- One cheek of the fork through which a drive rod swings the thigh of a gait trainer.
- Measured from the axis of the fork's 12 mm pin: the thigh's steel pad, 50 mm wide and 84 high, has its face 14.5 mm behind, and the ear stands on it.
- The pin is a shoulder screw with 25 mm between its head and its nut's washer. The other cheek takes 8 mm of that, and the rod with its bush flange 11 mm. The rod's end is round about the pin, with a 13 mm radius. The rod must turn freely.
- The rod pulls and pushes with up to 5.6 kN. This cheek, the nearer one to the rod's middle, gets 57% of it.
- Slow reversing motion, eight strides a minute, under a cover.
- Quantity: 600 a year.

The pin leaves 25 - 8 - 11 = 6 mm for this cheek and the rod's play. I make it 5 mm thick, which leaves 1 mm in all, and the shoulder keeps the nut from squeezing the fork shut.

Its load is 0.57 × 5.6 = 3.2 kN. Round the 12.1 mm hole the eye has a 13 mm radius, so the two sides offer 69 mm² and see 46 MPa. Plain S235 is ample and welds readily.

The rod's pull also has a part along the pad, which tries to tip the ear. The outline therefore widens from the eye to a 50 mm foot. Even the full 3.2 kN sideways gives only 3.2 kN × 14.5 mm / 2,083 mm³ = 22 MPa there, and the long foot gives the weld its length. Inside the fork the rod's end passes 14.5 - 13 = 1.5 mm from the pad, and a bead there would jam it. So the weld runs along the whole outer side, but inside only along the last 10 mm at each end of the foot. It is a flat laser-cut piece and fits either leg.

The part in CadQuery (millimetres):

```python
"""Outer ear."""

import math
import cadquery as cq

TUBE_H = 25
TUBE_W = 50
HIP = cq.Vector(0, 245, 1050)
EAR_PIN = HIP + cq.Vector(0, -32, -88)
PIN_D = 12
EAR_HOLE = PIN_D + 0.1
EAR_R = 13
OUTER_EAR_T = 5
EAR_PAD = (TUBE_W, 84, 5)  # leads the fork's pull into the thigh's side walls


def hull(*circles):
    """The outline that wraps circles (u, v, radius), given anticlockwise."""
    following = circles[1:] + circles[:1]
    outs = [
        math.atan2(v1 - v0, u1 - u0) - math.acos((r0 - r1) / math.hypot(u1 - u0, v1 - v0))
        for (u0, v0, r0), (u1, v1, r1) in zip(circles, following)
    ]

    def rim(circle, angle):
        u, v, r = circle
        return (u + r * math.cos(angle), v + r * math.sin(angle))

    outline = cq.Workplane("YZ").moveTo(*rim(circles[0], outs[0]))
    for circle, out, next_out in zip(following, outs, outs[1:] + outs[:1]):
        turn = (next_out - out) % (2 * math.pi)
        outline = outline.lineTo(*rim(circle, out)).threePointArc(
            rim(circle, out + turn / 2), rim(circle, next_out)
        )
    return outline.close()


thickness = OUTER_EAR_T

root = HIP.y - TUBE_H / 2 - EAR_PAD[2] - EAR_PIN.y
plate = (
    hull((0, 0, EAR_R), (root - 1, -24, 1), (root - 1, 24, 1))
    .moveTo(0, 0)
    .circle(EAR_HOLE / 2)
    .extrude(thickness / 2, both=True)
)

result = plate
```
